- One layer of the 180 mm long rotor core of a ten-pole servo motor; 360 layers per motor, 1,080,000 a year.
- Shaft: 50 mm seat with two opposite keyways, 10 mm wide, their floors 21.5 mm from the axis.
- Stator bore: 105 mm. Keep a running gap of 0.7 to 1 mm.
- Each pole has flat magnets 25 mm wide and 5 mm thick, slid in along the axis and glued. They must sit as near the rim as strength allows, with little flux leaking past their ends.
- Load: 144 N m peak on the whole core, so 0.4 N m per layer; 2,000 rpm. The field in the stator alternates at up to 167 Hz.
- Layers are stacked on two 3 mm pins and bonded.

Over a million pieces a year pay for a progressive die. The strip is 0.5 mm M400-50A, coated with bonding varnish, so the stack needs no rivets.

The outside is 103.4 mm, which leaves a 0.8 mm gap. Ten pockets of 5.2 x 25.2 mm give the magnets 0.1 mm of glue all round. Shoulders at the pocket's inner corners stop a magnet sliding sideways. Beyond it the pocket runs on into an empty barrier, which leaves a bridge of only about 1 mm at the rim, so little flux leaks.

That bridge is strong enough. Magnet and pole cap weigh about 0.8 g per layer and pull 1.6 N at 2,000 rpm. The pull acts across the bridges and bends them: as a beam 29 mm long, built in at both ends, the cap puts at most 1.6 x 29 / 12 = 3.9 N mm on each. In a section 1 mm deep and 0.5 mm thick that is about 47 MPa, and the steel yields at about 300 MPa.

Two tongues, 9.8 mm wide, reach into the keyways and carry the torque without loose keys. Two 3 mm holes, 34 mm from the axis, take the die's pilots and then the stacking pins.

The model, in build123d:

```python
"""Rotor sheet."""

import math
from build123d import *

SUB = Mode.SUBTRACT
CORE_SEAT_D = 50
KEY_W, KEY_FLOOR = 10, 21.5
POLES = 10
STATOR_BORE = 105
AIR_GAP = 0.8
SHEET_T = 0.5
ROTOR_D = STATOR_BORE - 2 * AIR_GAP
MAGNET, MAGNET_R, MAGNET_PLAY = (5, 25, 29.8), 45.5, 0.2  # north outward in every second pocket
ROTOR_HOLE_D, ROTOR_HOLE_R = 3, 34


def sin(angle):
    return math.sin(math.radians(angle))


def cos(angle):
    return math.cos(math.radians(angle))


def polar(r, angle):
    return r * cos(angle), r * sin(angle)


def circle_of(d, count, start=0):
    return [polar(d / 2, start + k * 360 / count) for k in range(count)]


def outline(points, plane=Plane.XY):
    """A sketch through (x, y) or (x, y, corner radius)."""
    turn = sum(a[0] * b[1] - a[1] * b[0] for a, b in zip(points, points[1:] + points[:1]))
    with BuildSketch(plane) as sketch:
        Polygon(*[p[:2] for p in points[::1 if turn > 0 else -1]], align=None)
        for x, y, r in (p for p in points if len(p) > 2):
            fillet(sketch.vertices().sort_by_distance((x, y, 0))[0], r)
    return sketch.sketch


POCKET_IN, POCKET_OUT = (MAGNET_R + way * (MAGNET[0] + MAGNET_PLAY) / 2 for way in (-1, 1))
POCKET_END = (MAGNET[1] + MAGNET_PLAY) / 2
POCKET = [(x, side * y, *r) for side in (1, -1) for x, y, *r in [(POCKET_OUT, POCKET_END), (48.6, 14.6, 0.3), (45.5, 13.9, 0.3), (44.5, POCKET_END), (POCKET_IN, POCKET_END)][::side]]
ROTOR_HOLES = circle_of(2 * ROTOR_HOLE_R, 2)  # for the die's pilots and the stacking pins


def rotor_bore():
    with BuildSketch() as sketch:
        Circle(CORE_SEAT_D / 2 + 0.03)
        with Locations((0, KEY_FLOOR + 5.3), (0, -KEY_FLOOR - 5.3)):
            RectangleRounded(KEY_W - 0.2, 10, 0.5, mode=SUB)
    return sketch.sketch


with BuildPart() as p:
    with BuildSketch():
        Circle(ROTOR_D / 2)
        add(rotor_bore(), mode=SUB)
        with PolarLocations(0, POLES):
            add(outline(POCKET), mode=SUB)
        with Locations(ROTOR_HOLES):
            Circle(ROTOR_HOLE_D / 2, mode=SUB)
    extrude(amount=SHEET_T)

result = p.part
```
